The left shin of a toy robot joins a rigid knee to a swinging ankle. Design its outer half. Datum: X backward, Y up from the floor, Z outward from the shin's parting plane; mm.

- Inner half: wells for 2.3 × 8 screws at (1, 108), (−35.5, 54.3), (27, 62).
- Ankle pin: 4 across at (0, 36), fixed in the foot's gear case, which reaches Z 6.4; the pin ends at Z 20. The foot swings ±10°. The case's top is at Y 43 from X −6 to 6 and at Y 39.5 from X −33 to −14, and falls to Y 34.5 at X −42. The foot's shell opens 43 across round the ankle.
- Thigh: its 2 mm floor, Y 118 to 120, has an opening from X −29.3 to 1.1, out to Z 7.1. Round the knee, its floor and wall are cut away too, 26.4 across about (1, 108). The joint must be rigid.
- Two motor wires pass from thigh to foot.
- Trim rings: spigots 0.9 deep, 21.3 across at the ankle (Z 37) and 14 across at the knee (Z 21).
- The robot's weight, 9 N, may stand on one leg.
- 60,000 a year.

For a rigid knee, the shin's top is a neck with a flange. The thigh's floor lies in the 2.3 mm groove between flange and shin, and is trapped when the thigh closes. The neck is hollow, so the wires pass through it.

At the ankle a 7.2 mm boss starts at Z 6.6, 0.2 mm from the gear case, and runs on the pin. A cored hole must taper. The bore is 4.4 mm at its mouth, and so still about 4.1 mm where the pin ends. So the pin bears only near its end. Even on 2 mm of it, 9 N is 9 / (4 × 2) = 1.1 N/mm², a small load for ABS.

The underside is open, so that gear case and foot can swing. Three bosses with 1 mm spigots take the screws. One is at the knee, and two stand in lugs at the shin's front and back. Shallow ring-shaped recesses seat the trim. The shell is moulded with 2 mm walls, pulled along Z.

The model, in CadQuery:

```python
"""Left shin outer."""

import math
import cadquery as cq

WALL = 2.0
RELIEF = 0.7
DRAFT, BOSS_DRAFT, BORE_DRAFT, SHUT_DRAFT = 1.5, 0.7, 0.6, 3
GAP = 0.1  # round trapped necks and flanges
PLAY = 0.25
PILOT_D = 1.9
BOSS_D = 4.8
SPIGOT = 1.0
ANKLE_Y = 36
KNEE_AT = (1, 108)
FOOT_X, THIGH_X = 47, 42  # parting planes of foot and shin, and of the thigh, from the middle
KNEE_HIGH = THIGH_X - FOOT_X  # how far the thigh's middle plane lies outward of the shin's
PIVOT_D = 4
THIGH_Y = 118
# y, x0, x1, height, fullness
SHIN = [(32.5, -38, 32, 28, 3), (38, -39, 33, 29, 3.2), (45, -38, 33, 29, 3), (53, -34, 33, 28, 2.6), (63, -31, 31, 26, 2.4), (78, -33, 22, 21, 2.4),
        (92, -37, 12, 16, 2.4), (102, -41, 9, 15.5, 2.6), (108, -39, 9, 14.5, 2.6)]
KNEE_BLOCK, KNEE_HALF, KNEE_R, KNEE_OUT = (-31, 2), 14, 13, 26
ANKLE_R, ANKLE_HALF, ANKLE_GROOVE = 21, 37, 1.2
SHIN_LUGS, LUG_HALF = [(-35.5, 54.3), (27, 62)], (12, 9)
LUG_BLOCKS = [[(-41.5, 48.3), (-41.5, 55.5), (-38, 60.3), (-24, 61), (-24, 48.3)], [(22, 55), (22, 69), (29, 68), (33, 63), (33, 55)]]
FOOT_CASE_HALF = 6.4


def tan(degrees):
    return math.tan(math.radians(degrees))


def post(at, d, z0, z1, draft):
    """A round post or hole along Z, d across at z0, narrowing toward z1 by the draft."""
    high = abs(z1 - z0)
    return cq.Solid.makeCone(d / 2, d / 2 - high * tan(draft), high, cq.Vector(*at, z0), cq.Vector(0, 0, math.copysign(1, z1 - z0)))


def grown(points, by):
    """A polygon with every side moved outward."""
    sides = list(zip(points, [*points[1:], points[0]]))
    way = by * math.copysign(1, sum(a[0] * b[1] - a[1] * b[0] for a, b in sides))
    normals = [cq.Vector(b[1] - a[1], a[0] - b[0]).normalized() for a, b in sides]
    return [(cq.Vector(*p) + (m + n) * (way / (1 + m.dot(n)))).toTuple()[:2] for p, m, n in zip(points, [normals[-1], *normals], normals)]


def outline(points, z=0.0, radius=0.0):
    wire = cq.Wire.makePolygon([cq.Vector(x, y, z) for x, y in points], close=True)
    return wire.fillet2D(radius, wire.Vertices()) if radius else wire


def prism(points, z0, z1, draft=1.0, radius=0.0, grow=0.0):
    """A polygon at z0 carried to z1, narrowing by the draft; grow moves its sides outward first."""
    less = abs(z1 - z0) * tan(draft)
    return cq.Solid.makeLoft([outline(grown(points, by), z, radius and max(radius + by, 0.3)) for by, z in ((grow, z0), (grow - less, z1))], True)


def oblong(x0, x1, y0, y1):
    return [(x0, y0), (x1, y0), (x1, y1), (x0, y1)]


def turned(profile, at):
    """A solid of revolution about Z from (radius, z) points."""
    return cq.Workplane("XZ", origin=(*at, 0)).polyline(profile).close().revolve(360, (0, 0), (0, 1)).val()


def between(shape, y0, y1):
    """What lies above XY between two planes across Y, which both lean inward by the draft."""
    high = 60
    lean = high * tan(DRAFT)
    block = cq.Workplane("YZ").polyline([(y0, 0), (y1, 0), (y1 - lean, high), (y0 + lean, high)]).close().extrude(60, both=True)
    return shape.intersect(block.val())


def even(rows, step):
    """Rows at even steps, on curves that pass through the given ones and never overshoot them."""
    steps = [math.hypot(b[0] - a[0], max(abs(v - u) for u, v in zip(a[1:4], b[1:4]))) for a, b in zip(rows, rows[1:])]
    rates = [[(v - u) / h for u, v in zip(a, b)] for a, b, h in zip(rows, rows[1:], steps)]
    slopes = [rates[0], *([2 * p * q / (p + q) if p * q > 0 else 0 for p, q in zip(a, b)] for a, b in zip(rates, rates[1:])), rates[-1]]
    out, count = [], max(round(sum(steps) / step), 4) + 1
    for i in range(count):
        s, k = i * sum(steps) / (count - 1), 0
        while k < len(steps) - 1 and s > steps[k]:
            s, k = s - steps[k], k + 1
        t, h = s / steps[k], steps[k]
        out.append([(1 + 2 * t) * (1 - t) ** 2 * a + t * (1 - t) ** 2 * h * p + t * t * (3 - 2 * t) * b + t * t * (t - 1) * h * q
                    for a, b, p, q in zip(rows[k], rows[k + 1], slopes[k], slopes[k + 1])])
    return out


def arch(x0, x1, high, n):
    """Thirteen evenly spaced (x, z) of a half section that rises from 1 under the parting. n: 2 an ellipse, 3 full."""
    fine, crest, half = [], (x0 + x1) / 2, (x1 - x0) / 2
    for k in range(241):
        c, s = math.cos(k * math.pi / 240), abs(math.sin(k * math.pi / 240)) ** (2 / n) if 0 < k < 240 else 0
        fine.append(cq.Vector(crest + (half - min(tan(DRAFT) * high, half / 2) * s) * math.copysign(abs(c) ** (2 / n), c), (high + 1) * s - 1))
    run = [0.0]
    for a, b in zip(fine, fine[1:]):
        run.append(run[-1] + (b - a).Length)
    points, i = [fine[0]], 0
    for k in range(1, 12):
        s = run[-1] * k / 12
        while run[i + 1] <= s:
            i += 1
        points.append(fine[i] + (fine[i + 1] - fine[i]) * ((s - run[i]) / (run[i + 1] - run[i])))
    return [*points, fine[-1]]


def hood(arc, origin, across, up):
    """A closed section in the plane that across and up span: a spline through the arc's points, and its base."""
    points, pace = [origin + across * p.x + up * p.y for p in arc], (arc[1] - arc[0]).Length
    ways = [(up * way - across * tan(DRAFT)) * pace for way in (1, -1)]
    spline = cq.Edge.makeSpline(points, tangents=ways, parameters=list(range(len(points))), scale=False)
    return cq.Wire.assembleEdges([spline, cq.Edge.makeLine(points[-1], points[0])])


def body(rows, inset=0.0, step=7):
    """The half above XY of a smooth solid lofted along Y. inset gives the same form so much further in.
    Both end faces lean by the draft."""
    rows = even(rows, step)
    sections = []
    for k, (y, x0, x1, high, n) in enumerate(rows):
        a, b = rows[max(k - 1, 0)], rows[min(k + 1, len(rows) - 1)]
        run = b[0] - a[0]
        slant = [math.atan2(way * (b[i] - a[i]), run) for i, way in ((1, -1), (2, 1), (3, 1))]
        mean = sum(slant) / 3
        along = inset * math.sin(mean) * 0.9
        by = [inset * min((1 - math.sin(mean) * math.sin(t)) / math.cos(t), 1.6) for t in slant]
        x0, x1, high, y = x0 + by[0], x1 - by[1], high - by[2], y + along
        lean = tan(DRAFT) * (1 - 2 * k / (len(rows) - 1))
        sections.append(hood(arch(x0, x1, high, n), cq.Vector(0, y, 0), cq.Vector(1, 0, 0), cq.Vector(0, lean, 1)))
    trim = inset if inset > 0 else -5  # without an inset the loft keeps its own ends
    return between(cq.Solid.makeLoft(sections), rows[0][0] + trim, rows[-1][0] - trim)


def around(at, x, y):
    """The outline of an oblong x by y about a point."""
    return oblong(at[0] - x / 2, at[0] + x / 2, at[1] - y / 2, at[1] + y / 2)


def pillar(at):
    """A boss under a shell's roof, whose free end is at the parting."""
    return post(at, BOSS_D, 0, 50, -BOSS_DRAFT)


def roof(room, at, radius=PILOT_D / 2):
    """How high a hole of that radius may rise in a boss and stay under the wall."""
    tops = []
    for dx, dy in ((radius, 0), (0, radius), (-radius, 0), (0, -radius)):
        x, y = at[0] + dx, at[1] + dy
        line = cq.Edge.makeLine(cq.Vector(x, y, -1), cq.Vector(x, y, 50))
        tops.append(max(v.Z for v in line.intersect(room).Vertices()))
    return min(tops)


def bore(at, d, z0, z1, draft=BORE_DRAFT, lead=0.3):
    """A cored hole, d across behind its lead-in at z0."""
    return turned([(0, z0), (d / 2 + lead, z0), (d / 2, z0 + lead), (d / 2 - (z1 - z0) * tan(draft), z1), (0, z1)], at)


def ankle_boss(inset=0.0):
    r, top = ANKLE_R - inset, ANKLE_HALF - inset * 1.3
    return (
        cq.Workplane("XZ", origin=(0, ANKLE_Y, 0))
        .moveTo(0, 0)
        .lineTo(r + 0.5, 0)
        .lineTo(r, 24)
        .spline([(r - 1.6, 31 - inset / 2), (r - 5.6 + inset * 0.2, top)], includeCurrent=True)
        .lineTo(0, top)
        .close()
        .revolve(360, (0, 0), (0, 1))
        .val()
    )


def knee_boss(inset=0.0):
    r, top = KNEE_R - inset, KNEE_OUT + KNEE_HIGH - inset * 1.3
    return turned([(0, 0), (r, 0), (r - 0.4, top - 5), (r - 3.6, top), (0, top)], KNEE_AT)


def shin_form(inset=0.0):
    """Shin, ankle boss, knee boss, knee block and the lugs of its screws."""
    joint = prism(oblong(*KNEE_BLOCK, 103, THIGH_Y - GAP), 0, KNEE_HALF + KNEE_HIGH - inset, DRAFT, 3, -inset)
    lugs = [prism(points, 0, half - inset, 3, 2.5, -inset) for points, half in zip(LUG_BLOCKS, LUG_HALF)]
    return body(SHIN, inset).fuse(ankle_boss(inset), knee_boss(inset), joint, *lugs).clean()


def shin_notches():
    """The way up through the knee, and the open underside with its notch for the gear case."""
    x0, high = KNEE_BLOCK[0] + 2 * WALL, KNEE_HALF + KNEE_HIGH - 2 * WALL
    mouth = [(-45, 5), (45, 5), (45, 37.1), (-22, 37.1), (-30, 39.3), (-45, 39.3)]
    return [prism(points, 0, z, SHUT_DRAFT) for points, z in ((oblong(x0, -5, 114, 124), high), (mouth, 24.5), (oblong(-45, -29.7, 30, 46.8), 8))]


def shin_half():
    high, y = KNEE_HALF + KNEE_HIGH, THIGH_Y + WALL + 0.2
    ankle, top = (0, ANKLE_Y), KNEE_OUT + KNEE_HIGH
    screws = [KNEE_AT, *SHIN_LUGS]

    # the form, with the knee's neck and flange
    part = (
        cq.Workplane(obj=shin_form())
        .union(prism(oblong(KNEE_BLOCK[0] + WALL, -3, 116, y + 1), 0, high - WALL, SHUT_DRAFT))
        .union(prism(oblong(KNEE_BLOCK[0], -1, y, y + WALL), 0, high, DRAFT))
    )

    # dish and ring on the faces of the ankle and knee
    dish = (
        cq.Workplane("XZ", origin=(*ankle, 0))
        .moveTo(0, ANKLE_HALF + 1)
        .lineTo(11, ANKLE_HALF + 1)
        .lineTo(10.4, ANKLE_HALF - 1.2)
        .lineTo(8.6, ANKLE_HALF - 1.2)
        .spline([(4.5, ANKLE_HALF - 0.3), (0, ANKLE_HALF)], includeCurrent=True)
        .close()
        .revolve(360, (0, 0), (0, 1))
    )
    part = part.cut(dish).cut(turned([(7.3, top + 1), (6.8, top - 1), (4.6, top - 1), (4.2, top + 1)], KNEE_AT))

    # slots in the ankle boss, and the groove round it
    for way in (1, -1):
        part = part.cut(cq.Workplane(obj=prism(around((way * 18.2, ANKLE_Y), 6, 1), 27, 40, -1).cut(ankle_boss(0.5))))
    groove = between(post(ankle, 2 * (ANKLE_R + ANKLE_GROOVE), 15, 35, -1), ANKLE_Y + 3, 100)
    part = part.cut(cq.Workplane(obj=groove.cut(body(SHIN, RELIEF), ankle_boss())))

    # the room inside, less the screw bosses, which get spigots and pilot holes
    room = shin_form(WALL)
    part = part.cut(cq.Workplane(obj=room.cut(*[pillar(at) for at in screws])))
    for at in screws:
        part = part.union(post(at, BOSS_D, 0, -SPIGOT, 8))
    for at in screws:
        part = part.cut(bore(at, PILOT_D, -SPIGOT, min(roof(room, at), 17 - SPIGOT)))

    for notch in shin_notches():
        part = part.cut(notch)

    # the ankle's pivot
    return (
        part.union(post(ankle, 7.2, FOOT_CASE_HALF + 0.2, ANKLE_HALF - 2, -BOSS_DRAFT))
        .cut(bore(ankle, PIVOT_D + PLAY + 0.15, FOOT_CASE_HALF + 0.2, ANKLE_HALF - 2.6))
    )


result = shin_half()
```
